At a robot's front end one bracket must carry a laser scanner, a depth camera, an emergency stop and the control panel. Heights are from the floor, x is from the middle to the right as seen from outside, and depth is behind the plane 515 mm ahead of the robot's middle.

- Floor plate: top at 35, M6 threads at x = ±130, 18 and 38 deep.
- Scanner, 250 g: base at 180, with a 1.5 mm sheet under it; M5 threads at x = ±20, 19 deep, reached from below.
- Depth camera in front of the plane: centre (0, 143), M4 threads at x = ±30, 12 mm plug in its back.
- Stop button: (95, 97), 22 mm thread. Somebody may hit it with 200 N.
- Panel: 30 mm in front, on two M4 spacers at (±25, 100). Leads from its controls at x = −108, −64, −4 and 44, all at height 100, must pass backwards.

We build 400 robots a year.

All these units face forwards or sit on top, so one upright sheet with a shelf and a foot carries them. It is 4 mm S355, laser-cut, with two bends that both turn backwards.

The foot is 50 mm deep and 290 wide. A blow of 200 N on the stop button, 58 mm above it, bends the sheet by 11.6 N m. Over the whole width that would be 15 MPa, but the foot is screwed only near its ends, and the button is 35 mm from the right-hand screws. If the 30 mm of foot round them, less the 6.6 mm hole, took it all, it would be 186 MPa, about half of what S355 bears before it yields.

The shelf is 37 mm deep and 90 wide, with its top at 178.5, so that scanner and sheet come out at 180. The scanner's screws go in from below, and two 10 mm holes in the foot let a long key reach them before the tower is mounted.

The upright has a 22.3 mm hole for the stop button, a 16 mm one for the camera's plug, and threads for the spacers. The leads pass through one long slot behind the two larger controls and two 24 mm holes behind the others.

The model, in OpenSCAD:

```openscad
// End tower. Carries a scanner, a panel and a stop button: x across, y up, z outward from its front face.

$fn = 96;
eps = 0.01;

HEIGHT = 300;
CLEARANCE = 27;
SLOT_Z = 143;
CONTROL_Z = 100;
SOCKET_Y = -108;
KEY_Y = -64;
BUTTON_YS = [-4, 44];
PANEL_SCREW_Y = 25;
STOP_Y = 95;
SCANNER_Z = 180;
FLOOR_T = 8;
FLOOR_Z = CLEARANCE + FLOOR_T;
THIN_SHEET = 1.5;
TOWER_X = 515;
TOWER_Y = 145;
TOWER_T = 4;
TOWER_FOOT = 50;
TOWER_SHELF = [37, 45];
TOWER_SCREW_XS = [477, 497];
TOWER_SCREW_Y = 130;
SCANNER_SCREWS = [[496, 20], [496, -20]];
SLOT_SCREW_Y = 30;
CLEAR_M4 = 4.5;
CLEAR_M5 = 5.5;
CLEAR_M6 = 6.6;
SIDES = [1, -1];  // right, left, as seen from outside

WELL_DROP = 3;  // the stop button sits this far below the other controls
TOWER_TOP = SCANNER_Z - THIN_SHEET;
SLOT_SCREWS = [for (s = SIDES) [s * SLOT_SCREW_Y, SLOT_Z]];
SPACER_HOLES = [for (s = SIDES) [s * PANEL_SCREW_Y, CONTROL_Z]];
STOP_AT = [STOP_Y, CONTROL_Z - WELL_DROP];
KEY_HOLE = 10;

t = TOWER_T;
bend = t;  // inside radius of the bends
foot = TOWER_FOOT;
shelf = TOWER_SHELF[0];
shelf_y = TOWER_SHELF[1];
shoulder = TOWER_TOP - 18;
half = [
    [TOWER_Y, 0],
    [TOWER_Y, shoulder - 30],
    [shelf_y + 30, shoulder],
    [shelf_y, shoulder],
    [shelf_y, HEIGHT]
];

module circles(points, d) {
    for (p = points) translate(p) circle(d = d);
}

// A hole down along -y through one sheet, from its upper face.
module hole(at, d) {
    translate(at + [0, eps, 0])
        rotate([90, 0, 0])
            cylinder(d = d, h = t + 2 * eps);
}

// A long block with rounded corners, set in from the outside of the bends.
module bent(r) {
    offset(r = r)
        offset(delta = -bend - t)
            translate([FLOOR_Z, -3 * foot])
                square([TOWER_TOP - FLOOR_Z, 3 * foot]);
}

// The section of the sheet: foot, front and shelf, with y across and z up.
module section() {
    difference() {
        bent(bend + t);
        bent(bend);
        // end of the foot
        translate([0, -4 * foot]) square([TOWER_TOP + t, 3 * foot]);
        // end of the shelf
        translate([FLOOR_Z + 2 * t, -4 * foot]) square([TOWER_TOP, 4 * foot - shelf]);
    }
}

module front() {
    difference() {
        // inner corners 3, outer corners 10
        offset(r = -3) offset(delta = 3)
            offset(r = 10) offset(delta = -10)
                polygon(concat(half, [for (i = [len(half) - 1 : -1 : 0]) [-half[i][0], half[i][1]]]));
        hull()
            circles([[SOCKET_Y - 1, CONTROL_Z], [KEY_Y + 1, CONTROL_Z]], 36);
        circles([for (y = BUTTON_YS) [y, CONTROL_Z]], 24);
        circles([STOP_AT], 22.3);
        circles([[0, SLOT_Z]], 16);
        circles(SLOT_SCREWS, CLEAR_M4);
        circles(SPACER_HOLES, 4);
    }
}

difference() {
    intersection() {
        rotate([90, 0, 90])
            linear_extrude(2 * TOWER_Y + 2, center = true)
                section();
        translate([0, 0, -foot - 1])
            linear_extrude(foot + 2)
                front();
    }
    for (x = TOWER_SCREW_XS, s = SIDES)
        hole([s * TOWER_SCREW_Y, FLOOR_Z + t, x - TOWER_X], CLEAR_M6);
    for (p = SCANNER_SCREWS) {
        hole([p[1], TOWER_TOP, p[0] - TOWER_X], CLEAR_M5);
        hole([p[1], FLOOR_Z + t, p[0] - TOWER_X], KEY_HOLE);  // for the driver
    }
}
```
